- Job: one of two upright plates that join an excavator's two pins to the round deck of a rotating grapple.
- Datum: the turning axis, on the deck's top face; x along the plate, z up.
- Pin bosses, 148 mm outside, pass through it at (-120, 361) and (403, 375).
- The plate stands 198 to 228 mm beside the axis, on a deck 670 mm across.
- Two hoses must pass through it, to ports at (0, 55) and (88, 196).
- Worst load: 140 kN m at the foot, in the plate's own plane.
- Outdoors, in mud and rain.
- 120 a year.

The foot decides this plate. At the plate's outer face the round deck leaves 245 mm on either side of the axis, so the foot runs from -218 to 244, a length of 462 mm. At 30 mm thickness, 140 kN m gives 140e6/(30 × 462²/6) = 131 MPa. That holds only if the seam is as thick as the plate, so both edges of the foot are bevelled by 14 mm, leaving a 2 mm land to weld through.

S355 welds readily and plasma cuts the whole outline. The ears have a radius of 98 mm round the pin centres. The boss holes are 149 mm, which leaves 1 mm for fitting. A long hollow joins the ears without a corner. One window with rounded ends covers both hose ports; its lower edge stays 28 mm above the deck, clear of the foot's seam.

The model, in build123d:

```python
"""Rear cheek, drawn flat: x runs along the plate, y is the height above the deck, and z goes from the outer face toward the turning axis."""

from math import asin, atan2, cos, dist, sin
from build123d import *

UP = (0, 0, 1)
MOUNT_BOSS_D = 148
WELD_GAP = 1
RING_D = 670
CHEEK_T = 30
CHEEK_BEVEL = 14  # both sides of the foot, for a full-penetration weld: 140 kN m give it 131 MPa
MOUNT_PINS, EAR_R = [(-120, 361), (403, 375)], 98
CHEEK = [(-218, 0, 0), (244, 0, 0), (*MOUNT_PINS[1], EAR_R), (124, 1035, -611), (*MOUNT_PINS[0], EAR_R)]
CHEEK_WINDOW = [(-57, 68, 40), (77, 68, 40), (158, 206, 38), (75, 200, 50), (-57, 98, 40)]


def tangent(a, b):
    """Ends of the line from circle a to circle b, each (x, y, r); a positive r lies to the left of the line."""
    heading = atan2(b[1] - a[1], b[0] - a[0]) - asin((b[2] - a[2]) / dist(a[:2], b[:2]))
    return [Vector(x + r * sin(heading), y - r * cos(heading)) for x, y, r in (a, b)]


def wrapped(circles):
    """The face inside a band laid anticlockwise round circles (x, y, r): r = 0 is a corner, a negative r a hollow."""
    lines = [tangent(a, b) for a, b in zip(circles, circles[1:] + circles[:1])]
    edges = []
    for (start, end), (onward, _) in zip(lines, lines[1:] + lines[:1]):
        edges.append(Edge.make_line(start, end))
        if (onward - end).length > 1e-6:
            edges.append(Edge.make_tangent_arc(end, end - start, onward))
    return Face(Wire(edges))


def weld_bevels(y, thickness, size, reach):
    """Bevels both faces of the plate that is being built, along its foot at y."""
    with BuildSketch(Plane.YZ, mode=Mode.PRIVATE) as grooves:
        with Locations((y, 0), (y, thickness)):
            RegularPolygon(size, 4)
    extrude(grooves.sketch, amount=reach, both=True, mode=Mode.SUBTRACT)


def cheek_outline():
    with BuildSketch() as outline:
        add(wrapped(CHEEK))
        add(wrapped(CHEEK_WINDOW), mode=Mode.SUBTRACT)
        with Locations(*MOUNT_PINS):
            Circle((MOUNT_BOSS_D + WELD_GAP) / 2, mode=Mode.SUBTRACT)
    return outline.face()


with BuildPart() as cheek:
    extrude(cheek_outline(), amount=CHEEK_T, dir=UP)
    weld_bevels(0, CHEEK_T, CHEEK_BEVEL, RING_D / 2)

result = cheek.part
```
